The hood of a laser cutter hangs on a steel frame. This rail ties two corner posts together; two go at the back, at waist and head height, and one at the front at head height.

The posts are 100 wide and 40 deep, and their inner faces are 1996 apart. The skin lies flat against posts and rail alike. It hangs on cleats, each held by an M5 screw from above, 20 mm behind the skin. Seen from the rear, the screws are 410 and 1610 from the left post.

The rear pair also carries two upright plates, at 425 and 1759, for the gas springs of a hatch. Each spring pushes with 500 N, shared by both rails, so allow 250 N at each plate. The hatch is hinged to the rear skin, so the push of both springs comes back through that skin's cleats, four of them on the rear rails. The front one joins two door posts, 40 square, at 437 and 1683. Three per machine: 600 a year.

The rail has to lie flush with posts 40 mm deep, so a 40 x 40 x 3 mm square tube in S235 fits without packing. It is sawn square to 1996 mm, the distance between the posts, and welded in. Powder coating follows with the whole frame, so the welds are covered too.

Taken as simply supported, the two 250 N loads give 226 N at the left post. The bending moment at the first plate is 226 x 425 = 96,000 N mm. Divided by the tube's section modulus of 4800 mm³, that is 20 MPa, far below the steel's yield of 235.

Two M5 threads for the cleats are tapped straight into the upper wall, on its centre line, 20 mm behind the skin. The 3 mm wall gives nearly four turns. At the back the screws hold the skin against the hatch's springs: if the four on the rails took the whole 1000 N, that would be 250 N each. About 35 mm² of thread is in shear, which at 136 MPa holds 4800 N, so the wall is enough. The holes are not symmetrical along the rail: 410 mm from one end and 386 from the other.

CAD program (CadQuery, mm):

```python
"""Long rail, seen from the rear: x runs to the right and z up.

x = 0 is the machine's zero; the left post's inner face is at x = -1010.
"""

import cadquery as cq


def pair(half, centre=0):
    return (centre - half, centre + half)


HOOD_X = (-1112, 1088)
SKIN = 2
TUBE = 40
TUBE_WALL = 3
POST_W = 100
LINING_X = (HOOD_X[0] + SKIN, HOOD_X[1] - SKIN)
RAIL_CLEATS = pair(600)


def box_tube(w, h, wall, length):
    start = cq.Workplane("YZ", origin=(length[0], 0, 0))
    run = length[1] - length[0]
    outer = start.rect(w, h).extrude(run).edges("|X").fillet(1.5 * wall)
    bore = (
        start.rect(w - 2 * wall, h - 2 * wall)
        .extrude(run)
        .edges("|X")
        .fillet(0.5 * wall)
    )
    return outer.cut(bore)


length = (LINING_X[0] + POST_W, LINING_X[1] - POST_W)
d = 5
depth = TUBE_WALL
width = TUBE

holes = (
    cq.Workplane("XY", origin=(0, 0, TUBE / 2))
    .pushPoints([(x, 0) for x in RAIL_CLEATS])
    .circle(d / 2)
    .extrude(-depth)
)

result = box_tube(width, TUBE, TUBE_WALL, length).cut(holes)
```
